- Rinses the places where two measuring probes touch a turning wafer and the chuck's rim, so that slurry doesn't falsify the reading.
- Axes: x right, y rearward, z up from the chuck's face; the pipe's axis lies along x at y 0, z 66.
- Clamp: bore 10.1 mm, from x −187 to −177, with an M4 cap screw from above. It is the only support.
- Supply: a push-in union for 10 mm tube takes the left end, from x −200 to −191.
- Wafer probe: touches at x −10, y 12. Its holder, 7 mm wide, stands over this point.
- Rim probe: touches at x −94, y 7. Its head covers x −160 to −88 below the pipe, so water must come down beside it.
- Parts below reach up to z 57.
- Deionised water, 3 bar supply, up to 5 L/min.
- Production: 50 a year.

One straight tube is both water line and bracket for its two jets.

- **Section 10 × 5 mm:** the outside suits the clamp, but the push-in union doesn't hold on a plain end: the union's claws can't bite into hard 304, and water at 3 bar pushes it off with 24 N. So the left end has a groove for the claws, 2 mm wide and 0.5 mm deep, that begins 5 mm from the end, and a 1 mm chamfer that spares the union's seal. The seal lies on the smooth 4 mm between them. Makers place their claws differently: the groove must be compared with what the union's maker gives for stainless tube, and moved if need be, before the first pipe is cut. The thick wall carries the 181 mm beyond the clamp with a sag below 0.01 mm. The bore is also the core hole for M6, so the free end is tapped directly and closed with a set screw and thread sealant.
- **Jets:** two 2.5 mm holes, tilted rearward by 10°. From 66 mm up they aim at 66 × tan 10° = 11.6 mm, in line with the wafer probe at y 12; water that strikes its holder runs down to the same place. The second hole is at x −84, 4 mm past the end of the rim probe's head; its water lands 11 mm from the contact.
- **Flow:** the bore's 19.6 mm² is twice the jets' 9.8 mm², which helps both to get a similar share. At 5 L/min they run at 8.5 m/s.

304 tube is sawn to 204 mm, grooved and chamfered at its left end, drilled in a jig, tapped and passivated.

The part in CadQuery (millimetres):

```python
"""Gauge pipe. Plugged at its end; a slanted hole beside each probe rinses the track that it runs on.
Here z = 0 is the pipe's axis, which lies 66 above the chuck's face."""

import cadquery as cq

SPRAY_D = 2.5
WAFER_PROBE = (-10, 12)
RIM_PROBE = (-94, 7)
PIPE_D = 10
PIPE_BORE = 5
PIPE_X = (-200, 4)
RINSE_X = (WAFER_PROBE[0], RIM_PROBE[0] + 10)
RINSE_ANGLE = 10
PIPE_PLUG_D = 6
CLAW_GROOVE = (PIPE_X[0] + 5, PIPE_X[0] + 7)  # for the push-in union's claws; to be compared with its maker's data
CLAW_GROOVE_D = 9
LEAD_IN = 1  # spares the union's seal

pipe = (
    cq.Workplane("YZ", origin=(PIPE_X[0], 0, 0))
    .circle(PIPE_D / 2)
    .circle(PIPE_BORE / 2)
    .extrude(PIPE_X[1] - PIPE_X[0])
    .faces("<X")
    .edges(cq.selectors.RadiusNthSelector(-1))
    .chamfer(LEAD_IN)
)

rinse_holes = (
    cq.Workplane("XY")
    .pushPoints([(x, 0) for x in RINSE_X])
    .circle(SPRAY_D / 2)
    .extrude(-PIPE_D)
    .rotate((0, 0, 0), (1, 0, 0), RINSE_ANGLE)
)

plug_thread = cq.Workplane("YZ", origin=(PIPE_X[1], 0, 0)).circle(PIPE_PLUG_D / 2).extrude(-8)

claw_groove = (
    cq.Workplane("YZ", origin=(CLAW_GROOVE[0], 0, 0))
    .circle(PIPE_D / 2 + 1)
    .circle(CLAW_GROOVE_D / 2)
    .extrude(CLAW_GROOVE[1] - CLAW_GROOVE[0])
)

result = pipe.cut(rinse_holes).cut(plug_thread).cut(claw_groove)
```
